- An air cylinder straightens the knee of an exoskeleton by pushing on a pair of these arms, one on each face of the shin bar.
- Datum: knee pivot; x down the shin, z forward.
- Shin bar: 5 mm thick, from z 28 to 68, with M5 bolts at (108, 38) and (89, 58).
- Cylinder pin: an M6 screw at (86, 14). It clamps a 16 mm spacer between the arms and a 12 mm post on the inner one.
- Load: 250 N on the post, 26 mm inboard of the inner arm. Through this offset one arm may see 1,030 N.
- Room along the shin: x 35 to 119, between two other plates in the same layer.
- The same piece should fit both faces and both legs: 20 a year.

A flat plate without countersinks or bends fits any of the four places, so one laser-cut outline in 4 mm 6061-T6 does for all.

The foot covers the shin bar's full width and ends at x 118, 1 mm short of the next plate. From there the outline narrows to a 10 mm radius round the pin, which leaves 2 mm round the 16 mm spacer.

At the bar's edge the arm is about 40 mm wide. Bending there is 1,030 N × 14 mm / (4 × 40² / 6) = 14 MPa, so strength isn't the limit.

The two bolts stand on a diagonal, 28 mm apart, which gives them a longer arm against turning than a row across the bar would. Their holes are 5.5 mm, as cut. The pin's hole is drilled to 6.1 mm, because its play would show as play at the knee. The arm is anodised black.

The model, in CadQuery:

```python
"""Knee lever."""

import math
import cadquery as cq


def polar(radius, angle, about=(0, 0)):
    return about[0] + radius * math.cos(math.radians(angle)), about[1] + radius * math.sin(math.radians(angle))


SHIN_MID = 48
PLATE = 4
CLEAR = {3: 3.4, 4: 4.5, 5: 5.5, 6: 6.6}
PIVOT_HOLE = 6.1
KNEE_ROD = (86, 14)
SHIN_W = 40
SHIN_BACK, SHIN_FRONT = SHIN_MID - SHIN_W / 2, SHIN_MID + SHIN_W / 2
KNEE_LEVER_X, KNEE_LEVER_BOLTS = (77, 118), [(108, SHIN_MID - 10), (89, SHIN_MID + 10)]


def outline(discs, plane="XZ"):
    """A plate's outline, drawn anticlockwise round discs (x, z, radius)."""
    sides = []
    for (x0, z0, r0), (x1, z1, r1) in zip(discs, discs[1:] + discs[:1]):
        out = math.degrees(math.atan2(z1 - z0, x1 - x0) - math.acos((r0 - r1) / math.hypot(x1 - x0, z1 - z0)))
        sides.append((polar(r0, out, (x0, z0)), polar(r1, out, (x1, z1))))
    sketch = cq.Workplane(plane).moveTo(*sides[0][0])
    for (_, end), following in zip(sides, sides[1:] + sides[:1]):
        sketch = sketch.lineTo(*end).tangentArcPoint(following[0], relative=False)
    return sketch.close()


def corners(x0, x1, z0, z1, radius):
    return [(x0 + radius, z0 + radius, radius), (x1 - radius, z0 + radius, radius), (x1 - radius, z1 - radius, radius), (x0 + radius, z1 - radius, radius)]


foot = corners(*KNEE_LEVER_X, SHIN_BACK, SHIN_FRONT, 3)

result = (
    outline([(*KNEE_ROD, 10), *foot[1:]])
    .pushPoints(KNEE_LEVER_BOLTS)
    .circle(CLEAR[5] / 2)
    .pushPoints([KNEE_ROD])
    .circle(PIVOT_HOLE / 2)
    .extrude(PLATE / 2, both=True)
)
```
